A surveying telescope tilts between two uprights that turn about the vertical. Design the structure joining them. Millimetres from the crossing of the axes; x along the tilt axis, z up.

- Hub below: 118 across, face at z −162.5, six M4 on radius 53.5. A motor 96 across stands on it.
- Bearing seats: 44 bores, flange faces at x ±42, four M3 on radius 29.
- Telescope: 69.4 wide, swinging within radius 101, endlessly.
- Sealed covers at x ±66.5; dock at y −63, display panel at y 63. Beside the display a plummet screws into an M14 × 1 thread, at x 28, z −121.
- Handle: pads at z 62.5, an M5 each at x ±49, y 41, pulling 950 N.
- A 78 × 74 circuit board in each upright, at x ±48, centred at z −103. Above the one at x −48, a radio on two M3, at y −32, z 31 and y −2, z 49.
- A tilt sensor hangs from z −112.6, over the hub.
- The axes stay square to seconds of arc, −20 to +50 °C.
- 500 a year.

One piece keeps both axes in line, with no joint to slip. Milled from solid it would start as a block of more than 10 kg; at 500 a year a sand pattern costs far less than a die. So it is a sand casting in A356, with one core for the inside.

The mould parts in the plane of the two axes, and the gap has 1° of draft each way. The gap is 73 mm wide at its middle, 1.8 mm more than the telescope on each side, and its floor lies 102 mm below the axis. Scoops widen the ends of the gap to about 92 mm near its floor; the telescope clears without them.

Most walls are about 5 mm thick. Each upright is a tray open to the outside, so boards and bearings go in from the side and one flat rim takes the cover's seal. Lugs and pads are cast on where screws go. The casting is stress relieved before the seats are cut, so that they stay in line.

The model, in build123d:

```python
"""Frame."""

import math
from functools import cache
from typing import NamedTuple
from build123d import *

UP, DOWN = Plane.XY.offset, lambda z: Plane((0, 0, z), (1, 0, 0), (0, 0, -1))
PITCH = {1.6: 0.35, 2: 0.4, 2.5: 0.45, 3: 0.5, 4: 0.7, 5: 0.8, 8: 0.75, 14: 1, 22: 1}
CUT = Mode.SUBTRACT


class Holes(NamedTuple):
    """A pattern of holes; the plane lies on the face, and its z points out of the work."""

    plane: Plane
    points: list
    d: float
    depth: float
    tapped: bool = False
    sink: float = 0

    def places(self, lift=0.0):
        """Where a screw stands in each hole, its head `lift` above the face."""
        return [self.plane.location * Pos(x, y, lift) for x, y in self.points]


def polar(r, angle):
    return r * math.cos(math.radians(angle)), r * math.sin(math.radians(angle))


def around(r, count, start=0):
    return [polar(r, start + 360 * k / count) for k in range(count)]


def grid(xs, ys):
    return [(x, y) for x in xs for y in ys]


def handed(points, hand):
    return [(hand * p[0], *p[1:]) for p in points]


def facing(origin, way, x_dir=(1, 0, 0)):
    return Plane(origin, x_dir, way)


SEAT = 46  # tripod head to the tribrach's seat
AXIS = SEAT + 196  # height of the elevation axis
DRAFT = 1
LEAD_IN, LEAD_IN_ANGLE = 1.2, 30  # at the mouth of a bore that an O-ring enters
BOARD_T, FILM_T = 1.6, 1
AZ_DRIVE = 34.5
HUB_R = 59
HUB_Z1 = AZ_DRIVE - FILM_T
HUB_PCR, HUB_TURN = 53.5, 90
DEPTH, BOTTOM, WAIST, SHOULDER = 63, -168, -60, 65.5
TOP_FRONT, TOP_REAR = (-57, 59), (55, 63.5)
FRAME_X, GASKET_T, GAP, FLOOR, FRAME_WALL = 66.5, 0.8, 36.5, -102, 5
SEAM = FRAME_X + GASKET_T
TRAY_X, NOTCH_X, NOTCH_TOP, NOTCH_DEPTH = GAP + FRAME_WALL, 46.5, -82, 9
HUB_SEAT, RING_TOP, MOTOR_HOLE = SEAT + HUB_Z1 - AXIS, -155.5, 49
RIGHT, LEFT = Plane.YZ.offset(SEAM), facing((-SEAM, 0, 0), (-1, 0, 0), (0, -1, 0))
FRONT, REAR = Plane.XZ.offset(DEPTH), facing((0, DEPTH, 0), (0, 1, 0), (-1, 0, 0))
SEAT_X, SEAT_BORE, SEAT_PAD, POST_X = 42, 22, 37, 48
COVER_SCREWS = [(-43, 43), (45, 32), (47, -90), (-13, -154)]
LUG_L = 9
LUG_WALLS = [(-1, 0), (1, 0), (1, 0), (0, -1)]  # the way from each screw to the wall that carries it
COVER_HOOKS = [(1 - DEPTH, -12), *grid([-DEPTH], (-58, -104, -150))]
HOOK_LEDGE = 3
HOOK_POCKET = (16, 5, 2.3)  # across, wide, and the wall that it leaves
BOARD_POSTS, RADIO_POSTS = grid((-33, 33), (-71, -98)), [(32, 31), (2, 49)]
HANDLE_Z, HANDLE_BOLT, HANDLE_DOWEL = 62.5, (49, 41), (58, 33)
PAD_X = FRAME_X - 2.5  # the handle's pad ends here, so that the gasket's land runs all round
DOCK_SCREWS, PANEL_SCREWS = grid((-50, 50), (-121, -150)), grid((-49, 49), (-113, -150))
DISPLAY_X, PLUMMET_AT = 16, (-28, -121)
REAR_WINDOW = (53, 43, -133.5)  # wide, high, middle
LEAD_NOTCH = (56, 30)  # ways out of the azimuth motor, one into each upright: reach, width
TILT_Z, TILT_PAD = -111, (13.5, 22.5, 11)  # the tilt board's back; the two pads that carry its block: from and to, half width
TILT_SEAT = TILT_Z - BOARD_T


def side(hand, x):
    """The plane across the elevation axis at x on the right (1) or left (-1), looking outward."""
    return (RIGHT if hand > 0 else LEFT).offset(x - SEAM)


SEAT_BOLTS = around(29, 4, 45)
SIDE_TAPS = {hand: [Holes(side(hand, FRAME_X), handed(COVER_SCREWS, hand), 3, LUG_L + 1.2, True), Holes(side(hand, SEAT_X), SEAT_BOLTS, 3, 7, True),
                    Holes(side(hand, POST_X), BOARD_POSTS + (RADIO_POSTS if hand < 0 else []), 3, 5.5, True)] for hand in (1, -1)}
HUB_TAPS = Holes(DOWN(HUB_SEAT), around(HUB_PCR, 6, HUB_TURN), 4, 8.6, True)
TILT_TAPS = Holes(DOWN(TILT_SEAT), grid((-18, 18), (-7, 7)), 3, 6.2, True)
TILT_PINS = Holes(TILT_TAPS.plane, [(x, 0) for x, _ in TILT_TAPS.points[::2]], 2, 5)
HANDLE_TAPS = Holes(UP(HANDLE_Z), [HANDLE_BOLT, *handed([HANDLE_BOLT], -1)], 5, 12.4, True)
HANDLE_PINS = Holes(UP(HANDLE_Z), [HANDLE_DOWEL, *handed([HANDLE_DOWEL], -1)], 3, 5)
DOCK_TAPS, PANEL_TAPS = Holes(FRONT, DOCK_SCREWS, 3, 6.5, True), Holes(REAR, PANEL_SCREWS, 3, 6.5, True)
DOCK_WAY = Holes(FRONT, [(0, -137)], 12, 6)
PLUMMET_TAP = Holes(REAR, [PLUMMET_AT], 14, 7.2, True)
VENT = Holes(REAR, [(PLUMMET_AT[0], -145)], 3, FRAME_WALL + 1)  # under a membrane, behind the rear panel
DOCK_PAD = (123, 59)  # the milled face under the dock's gasket: wide, high
HANDLE = [(25, 52), (56.5, 52), (47, 92, 30), (-6, 145, 30), (-53.5, 146, 5), (-53.5, 117, 4), (-15, 117, 12), (25, 81, 12)]


def outline(corners):
    """A polygon through (x, y), or (x, y, radius) where the corner is round."""
    with BuildSketch() as sketch:
        Polygon(*[c[:2] for c in corners], align=None)
        for x, y, radius in (c for c in corners if len(c) > 2):
            fillet(sketch.vertices().sort_by_distance((x, y, 0))[0], radius)
    return sketch.sketch


def oblong(width, height, radius=0.0, at=(0, 0)):
    with BuildSketch() as sketch, Locations(at):
        RectangleRounded(width, height, radius) if radius else Rectangle(width, height)
    return sketch.sketch


def prism(sketch, z0, z1, plane=Plane.XY, taper=0.0, mode=Mode.ADD):
    """Extrudes from z0 to z1; with a taper it narrows toward z1."""
    if z1 < z0 and taper:
        plane, sketch, z0, z1 = Plane(plane.origin, plane.x_dir, -plane.z_dir), sketch.mirror(Plane.XZ), -z0, -z1
    for face in (plane.offset(z0) * sketch).faces():
        face = face if face.normal_at().dot(plane.z_dir) > 0 else -face
        extrude(face, z1 - z0, taper=taper, mode=mode)


def block(x0, x1, y0, y1, z0, z1, plane=Plane.XY, mode=Mode.ADD):
    add(plane.location * Solid.make_box(abs(x1 - x0), abs(y1 - y0), abs(z1 - z0), Plane((min(x0, x1), min(y0, y1), min(z0, z1)))), mode=mode)


def posts(points, d, z0, z1, plane=Plane.XY, taper=0.0, mode=Mode.ADD):
    """Round posts or holes, d across at z0; with a taper they narrow toward z1."""
    length, way = abs(z1 - z0), (0, 0, z1 - z0)
    tip = d / 2 - length * math.tan(math.radians(taper))
    bases = [Plane((x, y, z0), (1, 0, 0), way) for x, y in points]
    add([plane.location * (Solid.make_cone(d / 2, tip, length, base) if taper else Solid.make_cylinder(d / 2, length, base)) for base in bases], mode=mode)


def pilot_depth(holes):
    return holes.depth + 2 * PITCH[holes.d]


def drill(*patterns):
    for holes in patterns:
        posts(holes.points, holes.d, 1, -holes.depth, holes.plane, mode=CUT)
        if holes.tapped:
            posts(holes.points, holes.d - PITCH[holes.d], 0, -pilot_depth(holes), holes.plane, mode=CUT)
        if holes.sink:
            posts(holes.points, holes.sink, 0, (holes.d - holes.sink) / 2, holes.plane, taper=45, mode=CUT)


def lead_in(r, z, plane, depth=LEAD_IN):
    """Opens the mouth of a bore, which lies at z."""
    posts([(0, 0)], 2 * (r + depth * math.tan(math.radians(LEAD_IN_ANGLE))), z, z - depth, plane, taper=LEAD_IN_ANGLE, mode=CUT)


@cache
def side_outline(inset=0.0, sharp=False):
    """The alidade seen along the elevation axis; two of its corners may stay sharp."""
    with BuildSketch() as sketch:
        with BuildLine():
            Polyline((-DEPTH, WAIST), (-DEPTH, BOTTOM), (DEPTH, BOTTOM), (DEPTH, WAIST))
            for corner, way in ((TOP_FRONT, -1), (TOP_REAR, 1)):
                TangentArc((way * DEPTH, WAIST), corner, tangent=(0, 1))
                TangentArc((0, SHOULDER), corner, tangent=(way, 0))
        make_face()
        for corner, radius in [(TOP_FRONT, 17), ((DEPTH, BOTTOM), 13), (TOP_REAR, 6), ((-DEPTH, BOTTOM), 6)][: 2 if sharp else 4]:
            fillet(sketch.vertices().sort_by_distance((*corner, 0))[0], radius)
        if inset:
            offset(amount=-inset, kind=Kind.INTERSECTION)
    with BuildSketch() as true_arcs:
        with BuildLine():
            for edge in sketch.wire().order_edges():
                Line(edge @ 0, edge @ 1) if edge.geom_type == GeomType.LINE else ThreePointArc(edge @ 0, edge @ 0.5, edge @ 1)
        make_face()
    return true_arcs.sketch


@cache
def frame_skin(half=FRAME_X):
    """The frame's outside; its gap is drafted both ways from the plane of the axes."""
    with BuildPart() as gap:
        for plane in (Plane.XZ, Plane.XZ.reverse()):
            prism(oblong(2 * (GAP + 1.3), 300, at=(0, (FLOOR - 1.3 + 150) * plane.y_dir.Z)), 74.5, 0, plane, taper=DRAFT)
    with BuildPart() as skin:
        prism(side_outline(), -half, half, Plane.YZ)
        add(gap.part, mode=CUT)
        inner = [f for f in skin.faces() if abs(f.normal_at().X) > 0.99 and abs(f.center().X) < GAP + 2]
        fillet([e for f in inner for e in f.edges() if abs(e.center().Y) > 1 and e.center().Z > FLOOR + 1], 4.5)
        for sx, sy in grid((1, -1), (1, -1)):  # the scoops that widen the gap's lower ends
            rows = [(sy * (DEPTH + 1), NOTCH_X + 0.5, FLOOR - 1.4), (sy * (DEPTH - NOTCH_DEPTH), GAP + 1.5, FLOOR - 0.5)]
            loft([Plane.XZ.offset(-y) * outline(handed([(30, z), (x, z), (x, NOTCH_TOP - (y * sy < DEPTH)), (30, NOTCH_TOP + 1.2 * (x - 30))], sx)) for y, x, z in rows], ruled=True, mode=CUT)
        prism(oblong(DOCK_PAD[0] + 0.6, 10, at=(0, BOTTOM + 3)), -7, 0, FRONT, taper=DRAFT)  # squares the corner behind the dock
        split(bisect_by=UP(BOTTOM))
    return skin.part


def lug_outlines(hand):
    return [oblong(9 + 18 * abs(dy), 9 + 18 * abs(dz), 4.4, (hand * (y + 9 * dy), z + 9 * dz)) for (y, z), (dy, dz) in zip(COVER_SCREWS, LUG_WALLS)]


def tilt_pad(hand):
    x0, x1, half = TILT_PAD
    return oblong(x1 - x0, 2 * half, 2, (hand * (x0 + x1) / 2, 0))


@cache
def frame_room(half=FRAME_X):
    """The two trays and the box below the gap, with the lugs and pads that stand in them as cast."""
    with BuildPart() as room:
        prism(side_outline(FRAME_WALL), -half, half, Plane.YZ)
        block(-TRAY_X, TRAY_X, -DEPTH, DEPTH, FLOOR - FRAME_WALL - 0.5, 70, mode=CUT)
        fillet([e for e in room.edges() if e.bounding_box().size.X < 0.01 and abs(e.center().X) < TRAY_X + 1 and e.center().Z > FLOOR], 2.5)
        posts([(0, 0)], 2 * HUB_R + 6, BOTTOM, RING_TOP, mode=CUT)
        for hand in (1, -1):
            plane = side(hand, 0)
            prism(tilt_pad(hand), TILT_SEAT - 1.6, FLOOR, mode=CUT)
            for lug in lug_outlines(hand):
                prism(lug, FRAME_X - LUG_L, half + 1, plane, mode=CUT)
            posts(SIDE_TAPS[hand][2].points, 9, GAP, POST_X + 1.5, plane, mode=CUT)
            posts([(0, 0)], 2 * SEAT_PAD - 1, GAP, SEAT_X + 2, plane, mode=CUT)
            block(hand * GAP, hand * (HANDLE_BOLT[0] + 6), HANDLE_BOLT[1] - 6, DEPTH, HANDLE_Z - 10.5, 70, mode=CUT)
            block(hand * HANDLE_BOLT[0], hand * (half + 1), HANDLE_DOWEL[1] - 4, HANDLE_DOWEL[1] + 4, HANDLE_Z - 7.5, 70, mode=CUT)
            for sy in (1, -1):
                prism(outline([(hand * x, sy * y) for x, y in ((GAP, 44), (NOTCH_X + 7, DEPTH), (GAP, DEPTH))]), FLOOR - FRAME_WALL - 0.5, NOTCH_TOP + 16, mode=CUT)
    return room.part


def handle_pad(hand, radius=1.6):
    return oblong(PAD_X - GAP + 7, 48, radius, (hand * (PAD_X + GAP - 7) / 2, HANDLE[0][0] + 23.5))


def hook_pockets():
    """The middle of each, as y and z."""
    return [(y + HOOK_POCKET[2] + HOOK_POCKET[0] / 2, z) for y, z in COVER_HOOKS]


def rear_window():
    return oblong(*REAR_WINDOW[:2], 3.5, (DISPLAY_X, REAR_WINDOW[2]))


def lead_notch(hand):
    reach, width = LEAD_NOTCH
    return oblong(reach - 30, width, 6.5, (hand * (reach + 30) / 2, 0))


@cache
def make_frame():
    with BuildPart() as frame:
        add(frame_skin())
        add(frame_room(), mode=CUT)
        for hand in (1, -1):
            posts([(0, 0)], 2 * SEAT_BORE, 0, SEAT_X, side(hand, 0), mode=CUT)
            lead_in(SEAT_BORE, SEAT_X, side(hand, 0))
            posts([(0, 0)], 2 * SEAT_PAD, SEAT_X, SEAT_X + 3, side(hand, 0), mode=CUT)
            prism(lead_notch(hand), HUB_SEAT, RING_TOP + 0.5, mode=CUT)
            posts(SIDE_TAPS[hand][2].points, 10, POST_X, POST_X + 2, side(hand, 0), mode=CUT)
            prism(handle_pad(hand), HANDLE_Z, 70, mode=CUT)
            prism(tilt_pad(hand), TILT_SEAT - 2, TILT_SEAT, mode=CUT)
            posts(handed(hook_pockets(), hand), HOOK_POCKET[0], FRAME_X - HOOK_LEDGE - HOOK_POCKET[1], FRAME_X - HOOK_LEDGE, side(hand, 0), mode=CUT)
            drill(*SIDE_TAPS[hand])
        posts([(0, 0)], 2 * HUB_R, BOTTOM, HUB_SEAT, mode=CUT)
        posts([(0, 0)], 2 * MOTOR_HOLE, BOTTOM, RING_TOP + 1, mode=CUT)
        prism(rear_window(), -FRAME_WALL - 0.5, 1, REAR, mode=CUT)
        drill(HUB_TAPS, TILT_TAPS, TILT_PINS, HANDLE_TAPS, HANDLE_PINS, DOCK_TAPS, DOCK_WAY, PANEL_TAPS, PLUMMET_TAP, VENT)
    return frame.part


result = make_frame()
```
